- Needed: 25 a year, for the port wing of a 2 m reconnaissance drone.
- It closes the wing outboard of x 805 and keeps two carbon pieces from sliding out. It is fitted last and stays on.
- Datum: x outboard from the centre plane, y aft from the nose, z up from the soles of the skids.
- Joint face at x 805: leading edge y 340, z 150, trailing edge y 586, 24.6 mm thick, NACA 3410 at 1 degree.
- A 10 mm spar tube reaches x 900 at y 385, z 155.
- The aileron's fixed 3 mm hinge rod crosses the joint at y 529.5, z 151.3, rising outward by 1 degree, and reaches x 816.5. It must not rattle.
- The aileron ends 1 mm inboard of the joint.
- Lift about 20 N, centred some 85 mm outboard of the joint. Knocks from grass and car doors.
- Half span at most 1,000 mm.

A tip takes knocks, so I want it tough and light: PA12 powder print with a 0.8 mm skin. The last 14 mm are solid, where the section is too thin to be worth hollowing and is hit first. The leading edge curves back until the chord is 48 mm at x 1,000.

Four ribs divide the inside. The joint rib and the others have holes, so the powder can leave through the joint. The piece is printed standing on that rib.

The spar carries the 20 N of lift. Three collars hold it, at the joint, around x 850 and at its end, and the bore stops 0.3 mm past the tube. The bore has 0.3 mm of play for the print's tolerance. The hinge rod's socket is drilled to 3.1 mm after printing, because play there would let the aileron rattle. Spar and rod also locate the tip for gluing, so it needs no pegs.

CAD program (FreeCAD, mm):

```python
"""Port wing tip."""

import math
import FreeCAD as App
import Part
from FreeCAD import Vector

LENGTH = 990
EDGE = 1.0  # thickness of a trailing edge
WING_TE = 586
ROOT_X, AILERON_X, TIP_X, HALF_SPAN = 145, 465, 805, 1000  # the wing is split at the first three
WING = (
    (ROOT_X, 298, WING_TE, 148, 128, 14.4, 34.6),  # NACA 5412 at 4 degrees
    (TIP_X, 340, WING_TE, 150, 145.7, 7.4, 24.6),  # NACA 3410 at 1 degree
)
WING_TIP = (
    WING[1],
    (850, 343.5, WING_TE, 150, 146.5, 7, 23.8),
    (880, 350.5, WING_TE, 150, 147, 6.5, 22.6),
    (905, 364, WING_TE, 150, 147.3, 5.8, 20.6),
    (930, 387, WING_TE, 149.8, 147.6, 4.8, 17.8),
    (951, 418, WING_TE, 149.5, 147.8, 3.7, 14.6),
    (967, 449, WING_TE, 149.2, 148, 2.7, 11.6),
    (982, 483, WING_TE, 148.8, 148, 1.6, 8.2),
    (992, 511, WING_TE, 148.4, 148, 0.8, 5.4),
    (HALF_SPAN, 538, WING_TE, 148, 148, 0, 2.6),
)
SKIN = 0.8  # wing, tail and control surfaces
FRAME = 1.2
RIB_CAP = 2.8  # what a lightening hole leaves of a rib, skin included
PLAY = 0.3  # of a tube, rod or peg in its printed hole
LEAD_IN = 0.4
JOINERS = ((385, 155), (470, 151))  # y, z of the two tubes that join the wings; they end inboard of this tip, and its spar lies on the first one's line
SPAR_D = 10
SPAR_X = 400
SPAR_L = 500
COLLAR_L, POST_W = 12, 18
TIP_RIBS, TIP_SOLID = (850, 895, 940, 970), 14
AILERON_Y, AILERON_CUT = 529.5, 521.5  # hinge, face of the cut-out
AILERON_SOCKET = 12
HINGE_FIT = 3.1


def between(rows, at):
    """The row at that place, on smooth curves through the given rows that never overshoot them."""
    k = min(max(sum(r[0] <= at for r in rows) - 1, 0), len(rows) - 2)
    rate = lambda j, i: (rows[j + 1][i] - rows[j][i]) / (rows[j + 1][0] - rows[j][0])

    def slope(j, i):
        p, q = rate(max(j - 1, 0), i), rate(min(j, len(rows) - 2), i)
        return 2 * p * q / (p + q) if p * q > 0 else 0

    h = rows[k + 1][0] - rows[k][0]
    t = (at - rows[k][0]) / h
    return (at, *((1 + 2 * t) * (1 - t) ** 2 * rows[k][i] + t * (1 - t) ** 2 * h * slope(k, i) + t * t * (3 - 2 * t) * rows[k + 1][i]
                  + t * t * (t - 1) * h * slope(k + 1, i) for i in range(1, len(rows[0]))))


def steps(start, end, count, crowd=1.0):
    """Places from start to end; crowd over 1 sets them closer at the start."""
    return [start + (end - start) * (k / (count - 1)) ** crowd for k in range(count)]


def foil_heights(rows, x, y):
    """Lower and upper surface of a NACA four-digit foil at x, y."""
    _, le, te, z_le, z_te, camber, thick = between(rows, x)
    u = min(max((y - le) / (te - le), 0), 1)
    mid = z_le + (z_te - z_le) * u + camber * ((0.8 * u - u * u) / 0.16 if u < 0.4 else (0.2 + 0.8 * u - u * u) / 0.36)
    half = 5 * thick * (0.2969 * math.sqrt(u) - 0.126 * u - 0.3516 * u ** 2 + 0.2843 * u ** 3 - 0.1036 * u ** 4) + EDGE * u / 2
    return mid - half, mid + half


def spline(points):
    """A curve through the points, evenly parametrised."""
    curve = Part.BSplineCurve()
    curve.interpolate(Points=points, Parameters=[float(k) for k in range(len(points))])
    return curve.toShape()


def foil_section(rows, x):
    """The outline across x, from the trailing edge over the nose and back."""
    _, le, te = between(rows, x)[:3]
    ys = [le + (te - le) * u for u in steps(0, 1, 15, 2)]
    points = [Vector(x, y, foil_heights(rows, x, y)[1]) for y in ys[::-1]] + [Vector(x, y, foil_heights(rows, x, y)[0]) for y in ys[1:]]
    return Part.Wire([spline(points), Part.makeLine(points[-1], points[0])])


def loft(sections):
    """A smooth solid through the sections."""
    return Part.makeLoft(sections, True, False, False, 8)


def foil(rows, x0, x1, count):
    """A wing or tail panel from x0 to x1."""
    return loft([foil_section(rows, x) for x in steps(x0, x1, count)])


def room_heights(rows, x, y, inset):
    """Lower and upper surface of the room that lies that far inside a foil's skin."""
    ball = [(a * inset, b * inset, inset * math.sqrt(1 - a * a - b * b)) for a in (-0.7, -0.3, 0, 0.3, 0.7)
            for b in (-0.95, -0.8, -0.6, -0.4, -0.2, -0.1, 0, 0.1, 0.2) if a * a + b * b < 1]
    near = [(foil_heights(rows, x + a, y + b), h) for a, b, h in ball]
    return max(z[0] + h for z, h in near), min(z[1] - h for z, h in near)


def room_limit(rows, x, inset, gap, inside, outside):
    """The y between inside and outside at which the room has narrowed to gap."""
    for _ in range(18):
        y = (inside + outside) / 2
        low, high = room_heights(rows, x, y, inset)
        inside, outside = (y, outside) if high - low > gap else (inside, y)
    return inside


def room_section(rows, x, inset, y0=0, y1=LENGTH, gap=1.6, nose=0):
    """The room's outline across x, between y0 and y1."""
    _, le, te = between(rows, x)[:3]
    deepest = le + 0.3 * (te - le)
    front, back = room_limit(rows, x, inset, nose or gap, deepest, le), room_limit(rows, x, inset, gap, deepest, te)
    ys = steps(max(front, y0), min(back, y1), 12, 2) if front > y0 else steps(y0, min(back, y1), 5)
    low, high = ([Vector(x, y, room_heights(rows, x, y, inset)[k]) for y in ys] for k in (0, 1))
    return Part.Wire([spline(high), Part.makeLine(high[-1], low[-1]), spline(low[::-1]), Part.makeLine(low[0], high[0])])


def foil_room(rows, x0, x1, count, inset, nose=0):
    """The room inside a panel."""
    return loft([room_section(rows, x, inset, nose=nose) for x in steps(x0, x1, count)])


def window(rows, x, y0, y1, inset=RIB_CAP):
    """A lightening hole through the rib at x."""
    return Part.Face(room_section(rows, x, inset, y0, y1, 3)).translated(Vector(-2, 0, 0)).extrude(Vector(4, 0, 0))


def mid_height(rows, x, y):
    return sum(foil_heights(rows, x, y)) / 2


def rib(x0, x1, y0=0, y1=LENGTH, z0=-30, z1=200):
    """All between two stations of a panel."""
    return Part.makeBox(x1 - x0, y1 - y0, z1 - z0, Vector(x0, y0, z0))


def rod(d, start, end):
    way = end - start
    return Part.makeCylinder(d / 2, way.Length, start, way)


def bore(d, mouth, end, lead=LEAD_IN):
    """A hole with a lead-in at its mouth."""
    way = (end - mouth).normalize()
    cone = Part.makeCone(d / 2 + lead + 0.1, d / 2, lead + 0.1, mouth - way * 0.1, way)
    return rod(d, mouth + way * lead, end).fuse(cone)


def on_hinge(x):
    """The point of the aileron's hinge line at that place along the span."""
    a, b = (Vector(end, AILERON_Y, mid_height(WING, end, AILERON_Y)) for end in (AILERON_X, TIP_X))
    return a + (b - a) * ((x - AILERON_X) / (TIP_X - AILERON_X))


WING_TIP_BEARING = on_hinge(TIP_X), on_hinge(TIP_X + AILERON_SOCKET + 1)


def rib_spans(end):
    """The lightening holes of a wing rib: ahead of, between and behind the joiners."""
    (front, _), (rear, _) = JOINERS
    return (0, front - POST_W / 2), (front + POST_W / 2, rear - POST_W / 2), (rear + POST_W / 2, end)


def collar(d, x0, x1, at):
    return rod(d + PLAY + 2, Vector(x0, *at), Vector(x1, *at))


def merged(shape):
    """The shape with its split faces joined, the flat trailing edge included."""
    unify = Part.ShapeUpgrade.UnifySameDomain(shape, True, True, True)
    unify.build()
    return unify.shape()


def make_port_wing_tip():
    """The rounded tip: glued on last, it traps the outer spar and the aileron's hinge rod."""
    spar_end, bays = SPAR_X + SPAR_L, list(zip((TIP_X, *TIP_RIBS), (*TIP_RIBS, HALF_SPAN)))
    fittings = [rib(TIP_X - 2, TIP_X + FRAME), rib(TIP_X, TIP_X + AILERON_SOCKET + 3.5, AILERON_Y - 3.2, AILERON_Y + 3.2),
                *(collar(SPAR_D, x0, x1, JOINERS[0]) for x0, x1 in ((TIP_X, TIP_X + 9), (TIP_RIBS[0] - 5, TIP_RIBS[0] + 5), (spar_end - COLLAR_L, spar_end + 1.5)))]
    panels = [foil(WING_TIP, x0, x1, 4) for x0, x1 in bays]
    tip = merged(panels[0].fuse(panels[1:]))
    rooms = [foil_room(WING_TIP, x0 + SKIN / 2, min(x1 - SKIN / 2, HALF_SPAN - TIP_SOLID), 4, SKIN, nose=3.5).cut(fittings) for x0, x1 in bays]
    tip = merged(tip.cut(rooms))
    windows = [*(window(WING_TIP, x, *span) for x in (TIP_X, TIP_RIBS[0]) for span in rib_spans(AILERON_CUT - 10)),
               *(window(WING_TIP, TIP_RIBS[1], *span) for span in rib_spans(AILERON_Y)[1:]), *(window(WING_TIP, x, 0, AILERON_Y) for x in TIP_RIBS[2:])]
    tip = merged(tip.cut(windows))
    bores = [bore(SPAR_D + PLAY, Vector(TIP_X, *JOINERS[0]), Vector(spar_end + 0.3, *JOINERS[0])),
             bore(HINGE_FIT, *WING_TIP_BEARING)]
    return merged(tip.cut(bores))


result = make_port_wing_tip()
Part.show(result)
```
